This part is the fixed end of a robot's cable loop: the harness is held here before it swings free over the shoulder joint. Measure from the midpoint between its two fixing threads.

- Fixing: two M6 threads, 20 mm apart fore and aft, in a flat cast pad. The pad reaches 10 mm outboard of them.
- The bundle is about 35 mm wide and 20 high. It comes down from ahead, and its centre is still over 30 mm above the pad where it passes the screws. At the hold it runs outboard just above the pad's level, with its centre 6 mm behind the midpoint.
- It has to be held about 40 mm outboard. Beyond that it sags and flexes with every stroke, and must not chafe.
- A cover's foot stands on the same pad, 24 mm inboard.
- Leads are replaced in service, so the hold must be easy to undo.
- Oil mist and chips; 1,500 arms a year, one on each.

What matters here is the edge over which the leads flex. A plain shelf would give them a corner to saw on, so the outer 10 mm is bent down at 45° and the bundle leaves over a rounded bend.

The tray is 2 mm S355 sheet, 60 mm wide, laser-cut with one bend. It starts 10 mm inboard of the screws, well short of the cover's foot, and lies flat out to 50 mm outboard. Two 6.6 mm holes take the M6 screws.

At 40 mm outboard there are two 5 mm holes, 38 mm apart, so that one cable tie passes down and up round the whole bundle. A fitter cuts the tie and fits a new one. Powder draws thin on a sharp edge, so the cut edges and the holes are deburred and lightly rounded first. The coating then covers them too, and keeps the steel from rusting.

CAD program (CadQuery, mm):

```python
"""Cable tray. x points forward, y inboard and z up; the midpoint between the fixing threads, on the pad's face, is at (-54, -62, 344)."""

import math
import cadquery as cq

CLEARANCE = {3: 3.4, 4: 4.5, 5: 5.5, 6: 6.6, 8: 9, 10: 11, 12: 13.5}  # ISO 273, medium
SHEET = 2

TRAY_Z = 344
TRAY_SCREWS = [(-64, -62), (-44, -62)]
TRAY_PATH, TRAY_X = [(-52, TRAY_Z + 1), (-112, TRAY_Z + 1), (-122, TRAY_Z - 9)], (-92, -32)
TRAY_TIE_X = (-78, -40)
TRAY_TIE_Y = -102

# Sheet bent down by 45 degrees along a middle line, at an inside radius of one thickness
(back, level), (bend, _), (lip, lip_z) = TRAY_PATH
half = SHEET / 2
mitre = half * math.tan(math.radians(22.5))
tip = half * math.sin(math.radians(45))
middle = sum(TRAY_X) / 2

tray = (
    cq.Workplane("YZ", origin=(TRAY_X[0], 0, 0))
    .polyline([
        (back, level - half),
        (bend + mitre, level - half),
        (lip + tip, lip_z - tip),
        (lip - tip, lip_z + tip),
        (bend - mitre, level + half),
        (back, level + half),
    ])
    .close()
    .extrude(TRAY_X[1] - TRAY_X[0])
)
tray = (
    tray.edges("|X")
    .edges(cq.selectors.NearestToPointSelector((middle, bend + mitre, level - half)))
    .fillet(SHEET)
)
tray = (
    tray.edges("|X")
    .edges(cq.selectors.NearestToPointSelector((middle, bend - mitre, level + half)))
    .fillet(2 * SHEET)
)

# Fixing screws and cable ties
tray = (
    tray.faces(">Z").workplane(origin=(0, 0, 0))
    .pushPoints(TRAY_SCREWS)
    .hole(CLEARANCE[6])
)
tray = (
    tray.faces(">Z").workplane(origin=(0, 0, 0))
    .pushPoints([(x, TRAY_TIE_Y) for x in TRAY_TIE_X])
    .hole(5)
)

result = tray
```
